This is the fixed block that ties together the upper ends of a small hand lift: two guide rods and a lifting screw.

Datum: the block's underside, z up; x and y from the lift's main axis. The rods are 12 across at (±20, 56), end at z 4, and have M5 threads in their ends. The screw stands at (0, 76) and turns in a 688 ball bearing (8 x 16 x 5, inner ring 10.6 across outside). The bearing must be pressed onto the screw by its inner ring with the block already round it. A hand wheel's hub starts at z 16. On the +x side, at x 31, a scale is screwed on with an M3 screw at y 77, z 7.5.

At the top stop the carriage pushes up with about 750 N, shared between the rods' places. A drive moves up and down beside the block and reaches as far as y 35. Thirty a year, in room air.

The block keeps three axes parallel, so the seats that do it are cut from the underside in one clamping. Each rod end sits 4 deep in a 12 bore, and an M5 screw from above pulls it home. Between that seat and the 5 deep counterbore 6 mm of steel remain, plenty for 375 N a rod.

The bearing seat is 15.99 across and 5 deep, a light press with a chamfered mouth. Behind it a 13 hole runs right through. It is wider than the 10.6 inner ring, so a press sleeve reaches that ring, and it still leaves a 1.5 shoulder behind the outer one.

The block is 62 wide, which puts its side at x 31 for the scale's M3 thread. It spans y 44 to 90, clear of the drive, and is 15 thick, 1 below the wheel's hub.

It is milled from 304 and passivated, with no coating to wear off.

The part in FreeCAD (millimetres):

```python
"""Lift top."""

import FreeCAD as App
import Part
from FreeCAD import Vector

PITCH = {2.5: 0.45, 3: 0.5, 4: 0.7, 5: 0.8, 6: 1, 8: 1.25, 10: 1.5, 12: 1.75}
CORE = {2.5: 2.05, 3: 2.5, 4: 3.3, 5: 4.2, 6: 5, 8: 6.8, 10: 8.5, 12: 10.2}  # tapping drills
CLEAR = {2.5: 2.9, 3: 3.4, 4: 4.5, 5: 5.5, 6: 6.6, 8: 9}
CAP_HEAD = {2.5: (4.5, 2), 3: (5.5, 2.5), 4: (7, 3), 5: (8.5, 4), 6: (10, 5), 8: (13, 6)}  # ISO 4762: head, key
SNUG = 0.01
LEAD_IN = 0.5  # chamfer where a bush, bearing or seal enters
YOKE_BLOCK_T = 15
LIFT_W = 62
LIFT_BACK = 90
GUIDES = [(-20, 56), (20, 56)]
GUIDE_D = 12
LEAD_AT = (0, 76)
PRESS_WAY = 13  # right through, so that a press sleeve reaches the inner ring of the screw's bearing
SCALE_Y = 77
ALONG_Z = App.Placement()
ALONG_X = App.Placement(Vector(0, 0, 0), App.Rotation(Vector(1, 1, 1), 120))  # x, y, z = y, z, x


def bore(d, z0, z1, at, on=ALONG_Z):
    return [
        Part.makeCylinder(d / 2, abs(z1 - z0), Vector(x, y, min(z0, z1))).transformed(on.toMatrix())
        for x, y in at
    ]


def tapped(size, z0, z1, at, on=ALONG_Z):
    """Blind threads from z0 to z1, with the core hole two pitches deeper."""
    end = z1 + 2 * PITCH[size] * (1 if z1 > z0 else -1)
    return bore(size, z0, z1, at, on) + bore(CORE[size], z1, end, at, on)


def lead_in(d, z, into, at):
    """The chamfer at the mouth of a seat."""
    return [
        Part.makeCone(d / 2 + LEAD_IN, d / 2, LEAD_IN, Vector(x, y, z), Vector(0, 0, into))
        for x, y in at
    ]


def counterbored(size, z0, z1, at):
    """Clearance holes for ISO 4762 screws whose heads are sunk from z0."""
    seat = z0 + size * (1 if z1 > z0 else -1)
    return bore(CLEAR[size], z0, z1, at) + bore(CAP_HEAD[size][0] + 1, z0, seat, at)


def block(x0, x1, y0, y1, z0, z1, r):
    box = Part.makeBox(x1 - x0, y1 - y0, z1 - z0, Vector(x0, y0, z0))
    upright = [e for e in box.Edges if e.BoundBox.ZLength > (z1 - z0) / 2]
    return box.makeFillet(r, upright)


def scale_thread(z):
    return tapped(3, LIFT_W / 2, LIFT_W / 2 - 6, [(SCALE_Y, z)], ALONG_X)


top = block(-LIFT_W / 2, LIFT_W / 2, 44, LIFT_BACK, 0, YOKE_BLOCK_T, 2)

holes = bore(GUIDE_D, 0, 4, GUIDES)
holes += counterbored(5, YOKE_BLOCK_T, 0, GUIDES)
holes += bore(16 - SNUG, 0, 5, [LEAD_AT])
holes += lead_in(16 - SNUG, 0, 1, [LEAD_AT])
holes += bore(PRESS_WAY, 0, YOKE_BLOCK_T, [LEAD_AT])
holes += scale_thread(YOKE_BLOCK_T / 2)
for hole in holes:
    top = top.cut(hole)

result = top.removeSplitter()
Part.show(result)
```
